We need the plate that carries the electronics, the battery and the shell on top of a multirotor's hub. Datum: the pan axis; arms lie at 30°, 90° and so on.

- Hub below: M2.5 threads at radius 22 on the arms' bearings. The hub supports the plate to about radius 40 between the arms.
- At 60°, 120°, 240° and 300°: M3 studs at radius 33, M3 posts at radius 52, and M2.5 threads of the shell at radius 82. The shell's foot is a hexagon, 174 mm across flats, with corners on the arms, rounded to 16 mm.
- A 23 mm tube passes the middle and sways 0.8 mm. The motor housing around it hangs 2.3 mm above the plate, to radius 27, and needs all of that travel.
- Leads go down at radius 80 over each arm, in grommets for a 10 mm hole.

A hard landing puts 21 N on each post. The electronics need air, but rain falls from above. Fifty a year.

Flat, with many holes and 50 a year: this is a laser-cut sheet. I take 6061, 2 mm thick. The screws at radius 22 lie under the moving motor housing, so their heads must be flush. An M2.5 countersink of 5.7 mm is 1.45 mm deep. In 2 mm sheet it leaves 0.55 mm of straight hole, and in 1.5 mm sheet only a knife edge. The posts stand about 12 mm beyond the hub's support, so 21 N on each hardly bends the plate.

The outline is a hexagon 180 mm across flats, 3 mm outside the shell's foot along the sides and 5 mm at the corners, with its corners over the arms where the leads go down. The centre hole is 27 mm and leaves the swaying tube free.

Twelve slots of 14 x 2.5 mm at radii 61 and 67 let the electronics breathe. They open downward under the shell, so falling rain doesn't reach them. The shell's screws are countersunk from below. The sheet is tumbled and painted.

The model, in FreeCAD:

```python
"""Deck."""

import FreeCAD as App
import Part
from FreeCAD import Vector
import math

ARM_ANGLES = [-90 + 60 * k for k in range(6)]
HUB_BORE = 27
WIRE_RADIUS = 80
DECK_T, DECK_FLAT, DECK_CORNER = 2, 90, 6
DECK_SCREW_RADIUS, GROMMET_HOLE = 22, 10
CORNER_ANGLES = [60, 120, 240, 300]
DAMPER_RADIUS, POST_RADIUS, DOME_SCREW_RADIUS = 33, 52, 82
VENT_RADII, VENT_L, VENT_W = (61, 67), 14, 2.5
CLEAR = {2: 2.3, 2.5: 2.8, 3: 3.3}
SINK = {2: 4.6, 2.5: 5.7, 3: 6.8}


def polar(radius, angle):
    return Vector(radius * math.cos(math.radians(angle)), radius * math.sin(math.radians(angle)), 0)


def hexagon(flat, corner, height):
    """A rounded hexagonal plate that points along the arms."""
    points = [polar(flat / math.cos(math.radians(30)), a) for a in ARM_ANGLES]
    plate = Part.Face(Part.makePolygon(points + points[:1])).extrude(Vector(0, 0, height))
    upright = [e for e in plate.Edges if e.BoundBox.ZLength > height / 2]
    return plate.makeFillet(corner, upright)


def slot(radius, length, width, height):
    """A slot across the x axis, at that radius."""
    r, y = width / 2, (length - width) / 2
    wire = Part.Wire([
        Part.LineSegment(Vector(radius + r, -y, 0), Vector(radius + r, y, 0)).toShape(),
        Part.Arc(Vector(radius + r, y, 0), Vector(radius, y + r, 0), Vector(radius - r, y, 0)).toShape(),
        Part.LineSegment(Vector(radius - r, y, 0), Vector(radius - r, -y, 0)).toShape(),
        Part.Arc(Vector(radius - r, -y, 0), Vector(radius, -y - r, 0), Vector(radius + r, -y, 0)).toShape(),
    ])
    return Part.Face(wire).extrude(Vector(0, 0, height))


def countersink(d, sink, depth):
    """A 90 degree countersunk hole that goes up from its head at z = 0."""
    head = (sink - d) / 2
    cone = Part.makeCone(sink / 2, d / 2, head)
    return cone.fuse(Part.makeCylinder(d / 2, depth - head, Vector(0, 0, head)))


DOME_SCREWS = [polar(DOME_SCREW_RADIUS, a) for a in CORNER_ANGLES]
POSTS = [polar(POST_RADIUS, a) for a in CORNER_ANGLES]
DAMPERS = [polar(DAMPER_RADIUS, a) for a in CORNER_ANGLES]
DECK_SCREWS = [polar(DECK_SCREW_RADIUS, a) for a in ARM_ANGLES]
DECK_HOLES = [([Vector(0, 0, 0)], HUB_BORE), (DAMPERS + POSTS, CLEAR[3]), ([polar(WIRE_RADIUS, a) for a in ARM_ANGLES], GROMMET_HOLE)]

deck = hexagon(DECK_FLAT, DECK_CORNER, DECK_T)

cuts = []
for places, d in DECK_HOLES:
    cuts += [Part.makeCylinder(d / 2, DECK_T, p) for p in places]
for radius in VENT_RADII:
    vent = slot(radius, VENT_L, VENT_W, DECK_T)
    cuts += [vent.rotated(Vector(0, 0, 0), Vector(0, 0, 1), 60 * k) for k in range(6)]

screw_up = countersink(CLEAR[2.5], SINK[2.5], DECK_T)
screw_down = screw_up.rotated(Vector(0, 0, 0), Vector(1, 0, 0), 180)
cuts += [screw_up.translated(p) for p in DOME_SCREWS]
cuts += [screw_down.translated(p + Vector(0, 0, DECK_T)) for p in DECK_SCREWS]  # flush heads leave the pan housing 2.3 mm of travel

result = deck.cut(cuts)
Part.show(result)
```
